A racing quadcopter's camera stands on a 1.5 mm thick plate, 24 mm wide, clamped between two decks, and needs a springy seat under it to stop the 12 g assembly rattling. Take the rear edge of the plate's foot, at the lower deck's surface, as datum: the foot is 7 mm wide, 9 mm with its root radii, and passes down through the deck; the plate leans back by 0, 7.5 or 15 degrees about that edge; its sole is held about 2.3 mm above the deck. The deck ends 4.5 mm ahead of the datum, and two posts beside the plate leave 25.5 mm between them. One per aircraft, 2,000 a year.

The sole sits 2.3 mm above the deck, so a 3 mm seat is squeezed by 0.7 mm, or 23 %. Self-adhesive EPDM of 60 Shore A, with a modulus near 4 MPa, then pushes with roughly 4 × 0.23 × 19.5 mm² = 18 N, less whatever the upper deck gives. That is over a hundred times the weight of the camera assembly; the force is still to be measured.

The seat is die cut, 24 mm across to support the plate's full width and clear the posts by 0.75 mm each side. It is 8 mm deep, which keeps it just inside the deck's edge.

A window of 9 × 3 mm lets the foot through. The length just takes in the root radii, and the 3 mm covers the foot's sweep of about 2.4 mm between upright and 15 degrees.

CAD program (CadQuery, mm):

```python
"""Camera seat. The origin is the middle of its underside, on the deck and 0.25 mm ahead of the datum; +x points to the rear."""

import cadquery as cq

CORNER_R = 1  # the window's corners have half this radius
CAMERA_SEAT = (8, 24, 3)
SEAT_WINDOW = (3, 9)
PAD_R = 1.5

window = (
    cq.Workplane("XY")
    .rect(*SEAT_WINDOW)
    .extrude(CAMERA_SEAT[2])
    .edges("|Z")
    .fillet(CORNER_R / 2)
)

seat = (
    cq.Workplane("XY")
    .rect(*CAMERA_SEAT[:2])
    .extrude(CAMERA_SEAT[2])
    .edges("|Z")
    .fillet(PAD_R)
    .cut(window)
)

result = seat
```
